A silicone flap on top of a pool robot's suction inlet opens upward by 50° while the pump runs and falls shut to keep the dirt in; this bar clamps it along one long edge. The flap is 1 mm thick, 86 mm long and 27 mm wide, with two 5.2 mm holes 56 mm apart, 6 mm in from the clamped edge. It lies on two bosses, 7 mm across with 2.4 mm pilot holes under those holes, and on the inlet's wall, whose opening starts 5 mm beyond the line of holes. The clamp should squeeze the flap by about a fifth, however hard it is tightened. Yearly need: 100,000, for chlorinated water.

Silicone creeps out from under a screw, so the squeeze mustn't depend on torque. Two collars under the bar, 5 mm across and 0.8 mm high, pass through the flap's holes and stand on the bosses. At the screws the 1 mm flap is then always pressed to 0.8 mm, and the collars also locate it.

The bar is a flat ASA moulding, 82 x 8.5 x 2.5 mm, with rounded corners. Its edge lies 4.25 mm from the screws' line, 0.75 mm short of the opening: it presses the flap onto the inlet's wall but leaves it free to bend at the opening's edge. The holes, 3.1 mm at the collars' ends and slightly wider above for draft, take 2.9 mm thread-forming screws. Everything draws in one direction, with the gate at one end.

Alone, the bar would be too limp to keep up the squeeze between its screws. Pressed by a fifth, the silicone on the 1.4 mm of wall under the bar pushes back with about 1 N/mm. Over the span of 56 mm, even with both ends held flat, that would bow the bar by 1 x 56⁴ / (384 x 2,200 x 11.1) = 1.05 mm, five times the squeeze of 0.2 mm, so hardly any would be left midway. So a flat strip of stainless steel 316 lies on top, under the screws' heads: 82 x 8.5 x 2.5 mm, with two 3.2 mm holes 56 mm apart. Steel is 193,000 / 2,200 = 88 times as stiff, which brings the bow down to 0.01 mm; even if the screws let the strip tilt, it bows by less than 0.05 mm, and at least 0.15 mm of the squeeze is left midway.

The strip is a piece of its own, punched from sheet, one for each bar. The assembly's designer is asked to add it and to take screws 13 mm long instead of 9.5 mm: through strip, bar and collar they reach 13 - 2.5 - 2.5 - 0.8 = 7.2 mm into the bosses. The model below is the ASA moulding, whose flat top carries the strip.

The model, in CadQuery:

```python
"""Flap bar, collars down: z = 0 is the face that presses the flap, and the screws' line is at x = 76.5."""

import math
import cadquery as cq

DRAFT = 1
CLEAR = 3.2
FLAP_SCREWS = ((76.5, -28), (76.5, 28))
FLAP_L = 86
BAR_T = 2.5  # a separate steel strip on top keeps the bar straight between its screws
BAR_COLLAR_D = 5
BAR_COLLAR_H = 0.8


def lean(height, draft=DRAFT):
    return abs(height) * math.tan(math.radians(draft))


def peg(d, root, tip, draft=DRAFT):
    """A drafted boss or core pin, d across at its tip."""
    return cq.Solid.makeCone(
        d / 2 + lean(tip - root, draft),
        d / 2,
        abs(tip - root),
        cq.Vector(0, 0, root),
        cq.Vector(0, 0, tip - root),
    )


bar = (
    cq.Workplane("XY", origin=(FLAP_SCREWS[0][0], 0, 0))
    .rect(8.5, FLAP_L - 4)
    .extrude(BAR_T)
    .edges("|Z")
    .fillet(2)
)
collars = cq.Workplane("XY").pushPoints(FLAP_SCREWS).circle(BAR_COLLAR_D / 2).extrude(-BAR_COLLAR_H)
pin = peg(CLEAR - 0.1, BAR_T, -BAR_COLLAR_H)
holes = cq.Workplane("XY").pushPoints(FLAP_SCREWS).eachpoint(lambda loc: pin.moved(loc))

result = bar.union(collars).cut(holes)
```
